Three phase leads, 4 mm² each, leave a motor's housing through a 20 mm hole, and an earth lead of the same size starts at a screw in the housing. All four must reach a power connector above, sealed against coolant; 3,000 of these enclosures are needed a year. From the point on the underside below the connector's centre, with x toward the shaft end, the hole is at (−11, 0), four M4 threads are at (±11, ±20) and an M5 earth thread is at (17, −1), all in a flat 57 mm wide strip under a gasket, which a steel washer round each screw holds at 0.8 mm. The connector has a 57.2 mm square flange with four M4 screws 44.5 mm apart, and reaches 13 mm down from its flange through a 46 mm round back; its flange may sit up to 40 mm above the underside, and another connector's housing starts at x = −37.5.

A box with two sealing faces, bosses and thin walls suits a die casting in A380, with both faces milled.

It is 33 mm high. With the connector on its gasket, about 18 mm stays free between the solder cups and the 3 mm floor, where the leads can bend.

The top, 59 × 57.4 mm, just carries the connector's flange. The base is longer, 41 mm forward and 34 mm back plus a 1 mm rim, so it stops 2.5 mm short of the neighbouring housing.

The room inside is open at the top, so all floor screws are reached before the connector goes on. Four corner bosses take the connector's M4 screws. Pockets from below hollow out the sloping ends and the bosses, and leave walls of about 3 to 5 mm beside them. Above the pockets, the bosses and the front slope are still 11 to 12 mm thick, and pores are likely there. Before the die is made, the middle pocket at the front should go 22 mm deep instead of 13, which brings the slope down to about 8 mm. The pockets under the bosses can't follow, as they already end 3.4 mm below the M4 holes. The first castings should be sawn through there, and the die's gate or cooling changed if pores reach the threads.

The earth screw has a raised pad with a milled seat, kept free of paint, so that one screw earths both box and housing.

The part in CadQuery (millimetres):

```python
"""Terminal box."""

import math
import cadquery as cq

STOCK = 0.6
CORE_DRAFT = 2
FLOOR_R = 0.8
PITCH = {2.5: 0.45, 3: 0.5, 4: 0.7, 5: 0.8, 6: 1, 8: 1.25, 16: 2}
CLEAR = {2.5: 2.7, 3: 3.4, 4: 4.5, 5: 5.5, 6: 6.6, 8: 9}
LEAD_S, LEAD_HOLE = 259, 20  # way of the phase leads
FLANGE = 180
BOX_H, BOX_TOP, BOX_BASE_W, BOX_FRONT, BOX_REAR, BOX_CORNER = 33, (59, 57.4), 59.2, 41, 34, 4
BOX_FOOT, BOX_FOOT_H = 1, 2.5  # rim round its base
BOX_ROOM, BOX_FLOOR, BOX_WALL, BOX_BOSS_D, BOX_SCREWS, BOX_THREAD = 51, 3, 2.8, 8, (22, 40), 7.5
BOX_CORES = ((13, 27, 0, 48), (20, 20, -23.3, 6.6), (20, 20, 23.3, 6.6))  # under the slopes and the bosses: height, inner x, y, width
EARTH, EARTH_PAD, EARTH_SEAT, EARTH_SPOT_D, EARTH_SPOT_DEEP = (17, -1), (17, 15), 4.5, 12, 0.3  # one screw clamps lug, box, washer and frame, all bare
POWER = dict(s=248, holes=44.5)  # 32-17: U, V, W, earth


def corners_of(length, width):
    return [(a * length / 2, b * width / 2) for a, b in ((1, 1), (-1, 1), (-1, -1), (1, -1))]


def lean(depth, degrees=CORE_DRAFT):
    """What a diameter loses to draft over this depth."""
    return 2 * depth * math.tan(math.radians(degrees))


def core_depth(size, thread, spare=3):
    return thread + spare * PITCH[size]


def drilled(z, spots, diameter, depth):
    return cq.Workplane("XY", origin=(0, 0, z)).pushPoints(spots).circle(diameter / 2).extrude(-depth)


def tapped(z, spots, size, thread, spare=3):
    """A blind tapped hole at each of the spots."""
    return drilled(z, spots, size, thread).union(
        drilled(z, spots, size - PITCH[size], core_depth(size, thread, spare))
    )


def rounded(length, width, radius, x=0, y=0, z=0):
    """A rectangle with rounded corners, centred on x, y at height z."""
    return cq.Sketch().rect(length, width).vertices().fillet(radius).reset().moved(cq.Location((x, y, z)))


BOX_HOLES = corners_of(*BOX_SCREWS)
BOX_LEAD = (POWER["s"] - LEAD_S, 0)


def flange_holes(kind):
    return corners_of(kind["holes"], kind["holes"])


def room_with_bosses(length, width, spots, boss_d):
    """The inside of a box, with a screw boss merged into each corner."""
    return (
        cq.Sketch()
        .rect(length, width)
        .push([(x + math.copysign(boss_d / 2, x), y + math.copysign(boss_d / 2, y)) for x, y in spots])
        .rect(2 * boss_d, 2 * boss_d, mode="s")
        .reset()
        .vertices(cq.selectors.BoxSelector((*spots[2], -1), (*spots[0], 1)))
        .fillet(boss_d / 2)
        .reset()
    )


def core_of(mouth, z, depth, draft):
    """A cored room with a rounded floor, going down from z."""
    return (
        cq.Workplane(cq.Plane((0, 0, z), (1, 0, 0), (0, 0, -1)))
        .placeSketch(mouth)
        .extrude(depth, taper=draft)
        .faces("<Z")
        .edges()
        .fillet(FLOOR_R)
    )


def box_core(end, high, inner, y, width):
    """A pocket in the underside of the terminal box that follows the slope at this end"""
    sections = []
    for z in (-STOCK, high):
        share, draft = (z + STOCK) / (BOX_H + 2 * STOCK), lean(z + STOCK) / 2
        outer = abs(end) * (1 - share) + BOX_TOP[0] / 2 * share - BOX_WALL
        x = math.copysign((inner + draft + outer) / 2, end)
        sections.append(rounded(outer - inner - draft, width - 2 * draft, FLOOR_R, x, y, z))
    return cq.Workplane("XY").placeSketch(*sections).loft(ruled=True)


def terminal_box_casting():
    middle = (BOX_FRONT - BOX_REAR) / 2
    box = (
        cq.Workplane("XY")
        .placeSketch(
            rounded(BOX_FRONT + BOX_REAR, BOX_BASE_W, BOX_CORNER, middle, 0, -STOCK),
            rounded(*BOX_TOP, BOX_CORNER, z=BOX_H + STOCK),
        )
        .loft()
    )
    foot = (
        cq.Workplane("XY")
        .placeSketch(
            rounded(BOX_FRONT + BOX_REAR + 2 * BOX_FOOT, BOX_BASE_W + 2 * BOX_FOOT, BOX_CORNER + BOX_FOOT, middle, 0, -STOCK)
        )
        .extrude(BOX_FOOT_H + STOCK, taper=CORE_DRAFT)
    )
    box = box.union(foot)

    room = room_with_bosses(BOX_ROOM, BOX_ROOM, flange_holes(POWER), BOX_BOSS_D)
    box = box.cut(core_of(room, BOX_H + STOCK, BOX_H + STOCK - BOX_FLOOR, CORE_DRAFT))
    for end in (BOX_FRONT, -BOX_REAR):
        for sizes in BOX_CORES:
            box = box.cut(box_core(end, *sizes))

    lead = cq.Solid.makeCone(
        LEAD_HOLE / 2, LEAD_HOLE / 2 + 0.2, BOX_FLOOR + STOCK, cq.Vector(*BOX_LEAD, -STOCK), cq.Vector(0, 0, 1)
    )
    box = box.cut(cq.Workplane(obj=lead))

    # pad of the earth lug
    pad = (
        cq.Workplane("XY")
        .placeSketch(rounded(*EARTH_PAD, 2, EARTH[0] - EARTH_PAD[1] / 2 + EARTH_PAD[0] / 2, EARTH[1], BOX_FLOOR))
        .extrude(EARTH_SEAT + EARTH_SPOT_DEEP - BOX_FLOOR, taper=5)
    )
    return box.union(pad)


box = (
    terminal_box_casting()
    .intersect(cq.Workplane("XY").box(FLANGE, FLANGE, BOX_H, centered=(True, True, False)))
    .cut(tapped(BOX_H, flange_holes(POWER), 4, BOX_THREAD))
    .cut(drilled(BOX_FLOOR, BOX_HOLES, CLEAR[4], BOX_FLOOR))
    .cut(drilled(EARTH_SEAT + EARTH_SPOT_DEEP, [EARTH], EARTH_SPOT_D, EARTH_SPOT_DEEP))
    .cut(drilled(EARTH_SEAT + EARTH_SPOT_DEEP, [EARTH], CLEAR[5], BOX_H))
)

result = box
```
